One piece is to close the top of a vertical axis housing and of the motor hood behind it, and to carry the moving end of a cable chain. Positions are mm forward of the rail seat, and across from the centre line with left positive.

- Housing: 98 wide, from +14.5 to −39; M3 at ±44, −14 and −30.
- Hood: 98 wide, from −39 to −88, hanging from your part; M3 at ±44, −43.5 and −83.5.
- Front cover: 76 wide, its back at +26; M3 from the front at ±15, 4 above the housing's end.
- Chain bracket: against your underside; M3 from below at −11 across, −98 and −132.
- Tool plate legs, 79 apart, pass beside the cover; on overrun a buffer hits your part at +20 with 350 N.

Chain and leads pull with up to 10 N. The top gets wiped, so keep it flat. Quantity: 300 a year.

A single 8 mm plate of 6061 covers housing and hood and runs on as a tab to the chain, so no separate bracket is needed. It is milled in two holdings, with the edge threads drilled in a jig.

The cover's threads enter the front edge at mid-thickness, and 8 mm leaves 2.5 mm of metal on each side of them. In front, a 76 mm nose reaches +26 to back the cover. It clears the tool plate's legs and stops the buffer, which loads the two front screws with 350 × 59/25 = 830 N together.

The tab is 40 mm wide and runs 55 mm past the hood, to −143, which leaves 11 mm beyond the last chain screw. With 10 N at its end the root carries 10 × 55 / (40 × 8²/6) = 1.3 MPa, so it needs no rib. The chain's threads are blind from below, and the eight screws into housing and hood are countersunk. The top stays flat.

The part in OpenSCAD (millimetres):

```openscad
// Top cap. Closes housing and hood; its tab carries the moving end of the cable chain.

$fn = 96;
eps = 0.01;

// M3 screws
M = 3;
PITCH = 0.5;       // ISO 261 coarse
TAP_DRILL = 2.5;
CLEARANCE = 3.4;   // ISO 273 medium
SUNK_HEAD = 6.72;  // ISO 10642: across
DRILL_ANGLE = 140;

WALL_H = 14.5;
COVER_UNDER = 26;
POST_FRONT = 431;
X_SEAT = POST_FRONT + COVER_UNDER;
RIB_TOP = 31;
CHAIN_Y = 502;
CHAIN_SCREW = [21, 17];
Z_SEAT = 387;
HOUSING_W = 98;
CAP_T = 8;
HOUSING_BACK = Z_SEAT - X_SEAT + RIB_TOP;
CAP_SCREW_ACROSS = 44;
CAP_SCREW_UP = [-14, -30];
Z_COVER_W = 76;
Z_COVER_SCREW = 15;
HOOD_D = 49;
HOOD_BOSS = 9;
HOOD_BACK = HOUSING_BACK - HOOD_D;
TAB_W = 40;
TAB_END = -143;
TAB_SCREW_AT = -11;

HOOD_SCREWS = [HOUSING_BACK - HOOD_BOSS / 2, HOOD_BACK + HOOD_BOSS / 2];
CHAIN_DEPTH = 4.8;
COVER_DEPTH = 7;

// Right half of the outline: x, y, corner radius
CAP_NOSE = [
    [Z_COVER_W / 2, COVER_UNDER, 0],
    [Z_COVER_W / 2, WALL_H, 3.2],
    [HOUSING_W / 2, WALL_H, 1]
];
TOP_CAP_OUTLINE = both_sides(concat(CAP_NOSE, [
    [HOUSING_W / 2, HOOD_BACK, 2],
    [TAB_W / 2, HOOD_BACK, 3.2],
    [TAB_W / 2, TAB_END, 2]
]));

// An outline from its right half.
function both_sides(half) = concat(half,
    [for (i = [len(half) - 1 : -1 : 0]) [-half[i][0], half[i][1], half[i][2]]]);

function xy(p) = [p[0], p[1]];
function unit(v) = v / norm(v);

// Arc of radius r in the square corner p, whose sides run along u and v.
function corner(p, r, u, v) = r == 0 ? [p] :
    let (steps = $fn / 4)
    [for (k = [0 : steps])
        let (t = 90 * k / steps)
        p + r * (u * (1 - sin(t)) + v * (1 - cos(t)))];

// Polygon through square corners [x, y, radius].
module rounded(outline) {
    n = len(outline);
    polygon([
        for (i = [0 : n - 1])
            let (p = xy(outline[i]),
                 u = unit(xy(outline[(i + n - 1) % n]) - p),
                 v = unit(xy(outline[(i + 1) % n]) - p))
            each corner(p, outline[i][2], u, v)
    ]);
}

// Blind tapped hole, down from its mouth at z = 0.
module tapped(depth) {
    r = TAP_DRILL / 2;
    deep = depth + 3 * PITCH;
    rotate_extrude()
        polygon([
            [0, eps], [M / 2, eps], [M / 2, -depth], [r, -depth],
            [r, -deep], [0, -deep - r * tan(90 - DRILL_ANGLE / 2)]
        ]);
}

// Countersunk through hole, down from its mouth at z = 0.
module countersunk(depth) {
    r = CLEARANCE / 2;
    head = SUNK_HEAD / 2;
    rotate_extrude()
        polygon([
            [0, eps], [head, eps], [head, 0], [r, r - head],
            [r, -depth - eps], [0, -depth - eps]
        ]);
}

difference() {
    linear_extrude(CAP_T) rounded(TOP_CAP_OUTLINE);

    // housing and hood
    for (x = [-CAP_SCREW_ACROSS, CAP_SCREW_ACROSS], y = concat(CAP_SCREW_UP, HOOD_SCREWS))
        translate([x, y, CAP_T]) countersunk(CAP_T);

    // chain
    for (side = [-1, 1])
        translate([TAB_SCREW_AT, Z_SEAT - CHAIN_Y + side * CHAIN_SCREW[1], 0])
            rotate([180, 0, 0]) tapped(CHAIN_DEPTH);

    // cover
    for (x = [-Z_COVER_SCREW, Z_COVER_SCREW])
        translate([x, COVER_UNDER, CAP_T / 2])
            rotate([-90, 0, 0]) tapped(COVER_DEPTH);
}
```
